- Lower half of a toy's battery and control box.
- Datum: middle of the underside; x lengthwise, z up.
- Four LR03 cells lie along x, side by side at 10.5 mm, axes at z = 9.5. Their contact plates, 0.4 mm thick and 8.4 mm high, stand with backs at x = -34.6 and 13.6. Gaps of 3.4 mm separate neighbouring plates, which must stay put with the lid off.
- Mount: three pegs from below, 3.1 mm long and 4.03 mm across their gripping ridges, at x = -14, 0, 14, y = 14. More sockets for such pegs lie under the cells, at the kit's 7 mm pitch. No peg may reach a cell.
- Lid: lands at z = 9.7, with its ceiling at z = 15.2, and hooks on at the -x end: it slides 1.3 mm toward +x, and a window in its end wall, 3.2 mm wide from z = 12.2 to 14.6, takes the hook. A tab 6.8 mm wide, with its underside at z = 13, carries its screw over the board. This M2.5 screw at x = 18.8, y = 0 enters a brass insert, 3.5 × 4 mm, with its top at z = 8.3.
- Circuit board: 18.8 × 41 × 1.2 mm, from x = 15.4 to 34.2, top at z = 7.2, under a cover with screws at (30, -14) and (30, 11.8). A notch in the board, 7.4 mm wide at y = 0 and reaching x = 22.5, clears the boss of the lid's screw. The cover lands at z = 7.2 too, and its screws come from below.
- Wiring: two 1 mm wires leave the end contacts toward +x at y = -15.75 and 15.75, z = 12.8, and run down to the board at (17, -15.75) and (17, 10). Two motor sockets on the board face the +y side, in a window 13.8 mm wide about x = 24.8.
- 50,000 a year.

I choose polycarbonate: it stays stiff if cells run warm, and it takes a heat-set insert. The base is 72 × 45 mm with 1.3 mm walls, which leaves 42.4 mm for four cells at 10.5 mm.

Under the cells the floor's top lies at 4.2 mm. The sockets below it are 3.2 mm deep and blind, so 1 mm of plastic keeps pegs from the cells.

T-shaped ribs hold the contact plates: the edges slide down into 0.6 mm slots. Studs on the three tall ribs are then melted over the plates, so they stay when the lid is off. Two saddles carry the cells.

A wall separates cells and board, with notches for two wires and the lid's tab. The insert melts into a 3.2 mm hole. The board lies on three posts and the two screw bosses.

Everything draws straight up or down except the lid's hook, 2.8 mm wide, which needs one slide.

CAD program (CadQuery, mm):

```python
"""Box base. With the contact plates in their slots, the top of each tall holder is melted down over their edges.

Drawn with these heads already melted. The moulded part has open slots and, in place of each head, a stud of 1.4 x 2.6 mm, 0.6 mm high, on top of the tall holder.
"""

import math
import cadquery as cq

PITCH = 7
CORNER_R = 0.8
DRAFT, LEAST_DRAFT = 1, 0.6
LEAD_IN = 0.3
SINK = 0.3  # overlap that joins holders, saddles and the boss's web to walls and floor
SOCKET_D, RING_D = 4, 6.1
PEG_L = 3.1
CLEAR_D = 2.4
BOSS_D = 4.6
INSERT_PILOT_D = 3.2  # the hole as moulded: the insert is heat-set, and melts its knurl into the wall
WELL_D = 6.8
CELL_D = 10.3
WIRE_D = 1
BOX_L, BOX_W, BOX_H, BOX_WALL, BOX_R, BOX_EDGE_R = 72, 45, 16.5, 1.3, 1.6, 2.6  # radii round the ends, and of the long edges
BOX_FLOOR, BAY_FLOOR, BOX_SKIRT, BOX_SOCKETS = 3.5, 4.2, (2, 3.3), (9, 5)  # under the board and the cells; skirt at ends and sides
LID_SEAM = 9.7
COVER_SEAM = 7.2
BOX_SPLIT = 14.9
REVEAL = 0.3
BOX_RIB = (1.2, 1.3)
LID_SCREW_X = 18.8
LID_TAB_W = 6.8
LID_TAB_Z = 13
LID_BOSS_D = 7
LID_BOSS_Z = 8.3
SLEEVE_D = 4.9
COVER_SCREWS, COVER_SCREW_SEAT = [(30, -14), (30, 11.8)], 4.2
BOARD_POSTS, POST_D = [(17.5, -19), (17.5, 19), (32.3, 18.5)], 2
CELL_PITCH, CELL_Z, CELL_PLAY, SADDLES_X, SADDLE_TOP = 10.5, 9.5, 0.3, (-24.5, 3.5), 6.5
BAY = (-34.6, 13.6)  # between the backs of the contact plates
CONTACT_H = 8.4
CONTACT_GAP = 3.4
HOLDER_TOP, HOLDER_SLOT, HOLDER_T, HOLDER_LAP = 14.4, 0.6, 1.25, 0.9
STAKE_T = 1.2
STAKE_LAP = 1.6
HOOK_Z = 12.4
HOOK_L = 1
HOOK_W = 2.8
HOOK_H = 2
WIRE_NOTCH_W, WIRE_Z = 2, 12.8
BOARD_T = 1.2
JST_AT, JST_WINDOW, JST_SILL = [(21.3, 16.2), (28.3, 16.2)], (13.8, 5.2), 0.3
RAIL_X = 2 * PITCH
SEAT_Y = -2 * PITCH
BOX_Y = -4 * PITCH


def row(count):
    return [(k - (count - 1) / 2) * PITCH for k in range(count)]


def grid(cols, rows):
    return [(x, y) for x in row(cols) for y in row(rows)]


def at(places, body):
    """A copy of the body at each of the places."""
    return cq.Workplane().pushPoints(places).eachpoint(lambda loc: body.val().moved(loc))


def drafted_disc(d, start, *ends, taper=DRAFT):
    """Diameter d on z = start, and narrower toward each end."""
    wall = sorted([(start, d / 2), *[(end, d / 2 - abs(end - start) * math.tan(math.radians(taper))) for end in ends]])
    profile = [(0, wall[0][0]), *[(r, z) for z, r in wall], (0, wall[-1][0])]
    return cq.Workplane("XZ").polyline(profile).close().revolve(360, (0, 0, 0), (0, 1, 0))


def drafted_block(length, width, r, start, end):
    """A block at full size on z = start, and narrower toward its end."""
    plan = cq.Workplane(cq.Plane((0, 0, start), (1, 0, 0), (0, 0, end - start)))
    if r:
        plan = plan.placeSketch(cq.Sketch().rect(length, width).vertices().fillet(r))
    else:
        plan = plan.rect(length, width)
    return plan.extrude(abs(end - start), taper=LEAST_DRAFT)


def socket(depth):
    """A socket from z = 0 up, with a lead-in at its mouth."""
    r = SOCKET_D / 2
    profile = [(0, 0), (r + LEAD_IN / 2, 0), (r, LEAD_IN), (r, depth), (0, depth)]
    return cq.Workplane("XZ").polyline(profile).close().revolve(360, (0, 0, 0), (0, 1, 0))


BOARD_Z = COVER_SEAM - BOARD_T
CELLS_Y = [(k - 1.5) * CELL_PITCH for k in range(4)]
ROOF_Z = BOX_H - BOX_WALL
JST_X = (JST_AT[0][0] + JST_AT[1][0]) / 2
BOX_SOCKETS_AT = [(x, y) for x, y in grid(*BOX_SOCKETS) if x < RAIL_X or (x, y) == (RAIL_X, SEAT_Y - BOX_Y)]  # under the cells, and for the last of the mount's three pegs
CONTACT_FOOT, CONTACT_TOP = CELL_Z - CONTACT_H / 2, CELL_Z + CONTACT_H / 2
HOLDER_STEM = CONTACT_GAP - 0.2
STAKED_HOLDERS = [
    cq.Location((BAY[0], 0, 0)),
    *[cq.Location((BAY[1], side * CELL_PITCH, 0), (0, 0, 1), 180) for side in (-1, 1)],
]


def box_block(inset, start, end, blended=False):
    """The box's outline, less inset all round, drafted from start to end. blended: with its round edges at that end."""
    block = drafted_block(BOX_L - 2 * inset, BOX_W - 2 * inset, 0, start, end)
    if blended:
        block = block.edges("|X").edges(">Z" if end > start else "<Z").fillet(BOX_EDGE_R - inset)
    if BOX_R > inset:
        sharp = [start] if blended else [start, end]
        rims = block.faces("<X or >X").edges().filter(lambda e: all(abs(e.Center().z - z) > 0.1 for z in sharp))
        block = rims.fillet(BOX_R - inset)
    return block


def reveal(seam, start, end):
    """The rebate that sets off a seam, in the base's rim between two values of x."""
    core = (
        cq.Workplane(origin=(0, 0, seam - REVEAL))
        .rect(BOX_L - 2 * REVEAL, BOX_W - 2 * REVEAL)
        .extrude(REVEAL)
        .edges("|Z")
        .fillet(BOX_R - REVEAL)
    )
    return (
        cq.Workplane(origin=(start, 0, seam - REVEAL))
        .box(end - start, 2 * BOX_W, REVEAL, centered=(False, True, False))
        .cut(core)
    )


def contact_holder(top, wall):
    """A T-shaped rib on a wall at x = 0 that is so high: the edges of the contact plates slide down behind its head, on to its foot."""
    head = HOLDER_STEM + 2 * HOLDER_LAP
    front = HOLDER_SLOT + HOLDER_T
    return (
        cq.Workplane(origin=(0, 0, BAY_FLOOR))
        .polyline([
            (0, -HOLDER_STEM / 2),
            (HOLDER_SLOT, -HOLDER_STEM / 2),
            (HOLDER_SLOT, -head / 2),
            (front, -head / 2),
            (front, head / 2),
            (HOLDER_SLOT, head / 2),
            (HOLDER_SLOT, HOLDER_STEM / 2),
            (0, HOLDER_STEM / 2),
        ])
        .close()
        .extrude(top - BAY_FLOOR, taper=LEAST_DRAFT)
        .union(drafted_block(2 * SINK, HOLDER_STEM, 0, BAY_FLOOR, wall))
        .union(drafted_block(HOLDER_SLOT + 2 * SINK, head, 0, BAY_FLOOR, CONTACT_FOOT).translate((HOLDER_SLOT / 2, 0, 0)))
    )


def bare_base():
    """The base up to the tops of its contact holders."""
    inner_w, skirt_l, skirt_w = BOX_W - 2 * BOX_WALL, BOX_L - 2 * BOX_SKIRT[0], BOX_W - 2 * BOX_SKIRT[1]
    base = (
        box_block(0, COVER_SEAM, 0, blended=True)
        .union(box_block(0, COVER_SEAM, LID_SEAM))
        .cut(cq.Workplane(origin=(BOX_SPLIT, 0, COVER_SEAM)).box(BOX_L, 2 * BOX_W, BOX_H, centered=(False, True, False)))
        .cut(reveal(LID_SEAM, -BOX_L, BOX_SPLIT))
        .cut(reveal(COVER_SEAM, BOX_SPLIT, BOX_L))
    )

    # room and hollow underside; the floor lies higher under the cells, where it closes the kit sockets
    room = box_block(BOX_WALL, LID_SEAM, BOX_FLOOR).union(drafted_block(skirt_l, skirt_w, CORNER_R, 0, BAY_FLOOR - BOX_WALL))
    for floor, x in ((BAY_FLOOR, BOX_SPLIT - BOX_L), (BOX_FLOOR, BAY[1])):
        room = room.cut(cq.Workplane(origin=(x, 0, floor - BOX_WALL)).box(BOX_L, BOX_W, BOX_WALL, centered=(False, True, False)))
    base = base.cut(room)
    rib = drafted_block(2 * BOX_RIB[1], BOX_RIB[0], 0, BOX_FLOOR - BOX_WALL, 0)
    base = base.union(at([(skirt_l / 2, y) for y in row(BOX_SOCKETS[1])], rib))

    # wall between cells and board, holders, hook and saddles
    wall_t, wall_at = BOX_SPLIT - BAY[1], ((BAY[1] + BOX_SPLIT) / 2, 0, 0)
    base = base.union(drafted_block(wall_t, inner_w + 1, 0, BOX_FLOOR, LID_SEAM).translate(wall_at))
    base = base.union(
        drafted_block(wall_t, BOX_W, 0, BOX_FLOOR, BOX_H)
        .translate(wall_at)
        .intersect(box_block(BOX_WALL + 0.2, BOX_FLOOR, ROOF_Z - 0.2, blended=True))
    )
    for y in (CELLS_Y[0], CELLS_Y[-1]):
        base = base.cut(
            cq.Workplane(origin=(BAY[1], y, WIRE_Z - WIRE_D))
            .box(4 * BOX_WALL, WIRE_NOTCH_W, BOX_H, centered=(True, True, False))
        )
    base = base.cut(  # the lid's tab slides through here
        cq.Workplane(origin=(BAY[1], 0, LID_TAB_Z - 0.2))
        .box(4 * BOX_WALL, LID_TAB_W + 0.4, BOX_H, centered=(True, True, False))
    )
    for holder, wall in zip(STAKED_HOLDERS, (LID_SEAM, HOLDER_TOP, HOLDER_TOP)):
        base = base.union(at([holder], contact_holder(HOLDER_TOP, wall)))
    # half a holder in each corner
    corner_holder = contact_holder(LID_SEAM - REVEAL, LID_SEAM - REVEAL)
    outline = box_block(BOX_WALL / 2, LID_SEAM, 0)
    for x, turn in zip(BAY, (0, 180)):
        for side in (-1, 1):
            corner = cq.Location((x, side * 2 * CELL_PITCH, 0), (0, 0, 1), turn)
            base = base.union(at([corner], corner_holder).intersect(outline))
    base = base.union(
        cq.Workplane(origin=(BAY[0] - HOOK_L, 0, HOOK_Z))
        .box(HOOK_L + HOLDER_SLOT, HOOK_W, HOOK_H, centered=(False, True, False))
    )
    for x in SADDLES_X:
        saddle = (
            cq.Workplane(origin=(x, 0, BAY_FLOOR - SINK))
            .box(HOLDER_T, inner_w + 1, SADDLE_TOP - BAY_FLOOR + SINK, centered=(True, True, False))
        )
        for y in CELLS_Y:
            saddle = saddle.cut(
                cq.Workplane("YZ", origin=(x, y, CELL_Z + CELL_PLAY / 2))
                .circle((CELL_D + CELL_PLAY) / 2)
                .extrude(HOLDER_T, both=True)
            )
        base = base.union(saddle)

    # sill under the motor sockets, bosses and blind kit sockets
    base = (
        base
        .cut(cq.Workplane(origin=(JST_X, BOX_W / 2, COVER_SEAM)).box(JST_WINDOW[0], 4 * BOX_WALL, 2 * JST_SILL))
        .union(drafted_disc(LID_BOSS_D, BOX_FLOOR, LID_BOSS_Z, taper=LEAST_DRAFT).translate((LID_SCREW_X, 0, 0)))
        .union(drafted_block(2 + 2 * SINK, SLEEVE_D, 0, BOX_FLOOR, LID_BOSS_Z).translate((BOX_SPLIT + 1, 0, 0)))
        .cut(cq.Workplane(origin=(LID_SCREW_X, 0, BOX_FLOOR)).circle(INSERT_PILOT_D / 2).extrude(BOX_H))
        .union(at(BOARD_POSTS, drafted_disc(POST_D, BOX_FLOOR, BOARD_Z)))
        .union(at(COVER_SCREWS, drafted_disc(WELL_D, BOX_FLOOR, BOARD_Z)))
        .union(at(COVER_SCREWS, drafted_disc(WELL_D, BOX_FLOOR, 0)))
        .cut(at(COVER_SCREWS, drafted_disc(BOSS_D + 0.1, 0, COVER_SCREW_SEAT)))
        .cut(cq.Workplane().pushPoints(COVER_SCREWS).circle(CLEAR_D / 2).extrude(BOARD_Z, both=True))
        .union(at(BOX_SOCKETS_AT, drafted_disc(RING_D, BAY_FLOOR - BOX_WALL, 0, BAY_FLOOR, taper=LEAST_DRAFT)))
        .cut(at(BOX_SOCKETS_AT, socket(PEG_L + 0.1)))
    )
    return base


stake = (
    cq.Workplane(origin=(0, 0, CONTACT_TOP))
    .box(STAKE_T, HOLDER_STEM + 2 * STAKE_LAP, HOLDER_TOP - CONTACT_TOP, centered=(False, True, False))
)

result = bare_base().union(at(STAKED_HOLDERS, stake))
```
